- Holds a bought stub axle in the end of a harrow's wheel arm.
- Datum: the arm's centre plane; distances run outwards to the wheel.
- Arm: box tube, 80 mm wide across the machine and 140 mm high, with 6 mm walls.
- Stub axle: shank 50 mm in diameter and 185 mm long, ending at a shoulder 135 mm from the datum, with a 12.3 mm cross hole 50 mm inside the shoulder.
- Wheel: load centre at 235 mm; the tyre's inner side at 155 mm.
- Load: 13 kN upwards at the wheel, from 2.5 g on the road.
- The farmer must be able to change the stub axle with spanners.
- Mud and water. 400 a year.

The wheel load acts 195 mm outside the arm, a bending moment of 2.5 kN·m at its outer wall. Thin arm walls cannot hold a 50 mm shank against that, so a thick sleeve passes through both walls and is welded to each.

I make it from S355, 76 mm outside and bored to 50.2 mm, so the shank slides in by hand. It is 185 mm long and supports the whole shank. It ends at the shoulder, 20 mm short of the tyre, and stands 10 mm out of the arm's inner wall for the weld.

At the outer wall the sleeve alone sees about 73 MPa. One M12 bolt through a 12.3 mm cross hole keeps the axle from turning or sliding out. The hole is 135 mm from the inner end, 45 mm clear of the arm, where a spanner reaches it. The moment is smaller there, and the stress is again about 75 MPa.

The model, in CadQuery:

```python
"""Spindle sleeve. z runs outwards from its inner end, 50 mm inboard of the arm's centre plane."""

import cadquery as cq

SLEEVE_D = 76
SLEEVE_BORE = 50.2
SLEEVE_L = 185
SLEEVE_BOLT, SLEEVE_HOLE = 135, 12.3


def ring(outside, bore, length):
    return cq.Workplane("XY").circle(outside / 2).circle(bore / 2).extrude(length)


outside = SLEEVE_D
bore = SLEEVE_BORE
length = SLEEVE_L
cross = SLEEVE_HOLE
cross_z = SLEEVE_BOLT

tube = ring(outside, bore, length)
cross_hole = (
    cq.Workplane("XZ")
    .center(0, cross_z)
    .circle(cross / 2)
    .extrude(outside, both=True)
)

result = tube.cut(cross_hole)
```
